- Job: seal the joint between a robot's cast base and the box bolted to its rear, against coolant mist and fine chips (IP54).
- Datum: centre of the joint face. Both faces are milled flat, 110 mm wide and 142 mm high; the box's outer corners are about R9.
- The box's rim is 5 mm wide, with round columns at the screws. The base's opening is 100 mm wide and runs from 58.5 mm above centre to 66 mm below.
- Four M4 screws pass through the joint at ±46 mm across and ±62 mm up.
- The tightened joint is to be 0.5 mm thick.
- Cables and a motor fill the middle of the opening.
- The joint is opened now and then for service.
- 200 a year.

The faces are flat and milled, so a thin sheet is enough. I take 0.6 mm silicone, which the screws squeeze to 0.5 mm. Laser cutting needs no tool for 200 a year.

The outline is 109 x 141 mm with R9 corners, half a millimetre inside the castings all round, so nothing shows or catches. At the sides the window is 100 mm wide, in line with the box's inner wall.

The screws decide its height. They stand at ±62 mm, within the height of the box's opening, so a window of that full height would run into the holes. I stop it at ±60 mm and round its corners to R15. That leaves 3 mm of sheet between each 4.5 mm hole and the window; an R5 corner would break into the hole. Between the screws the upper and lower strips overhang the box's opening a little, where they do no harm.

The model, in CadQuery:

```python
"""Box gasket."""

import cadquery as cq

GASKET_SHEET = 0.6
CLEAR = {2.5: 2.9, 3: 3.4, 4: 4.5, 5: 5.5, 6: 6.6, 8: 9}


def four(u, v):
    return [(u, v), (-u, v), (-u, -v), (u, -v)]


BOX_W, BOX_LOW, BOX_HIGH, BOX_WALL = 110, 20, 162, 5
BOX_SCREWS = four(46, 62)

BOX_H = BOX_HIGH - BOX_LOW


def plate(width, height, r, thickness):
    """A flat piece on z = 0, with rounded corners."""
    return cq.Workplane("XY").rect(width, height).extrude(thickness).edges("|Z").fillet(r)


rim = plate(BOX_W - 2 * BOX_WALL, 120, 15, GASKET_SHEET)

result = (
    plate(BOX_W - 1, BOX_H - 1, 9, GASKET_SHEET)
    .cut(rim)
    .cut(cq.Workplane("XY").pushPoints(BOX_SCREWS).circle(CLEAR[4] / 2).extrude(GASKET_SHEET))
)
```
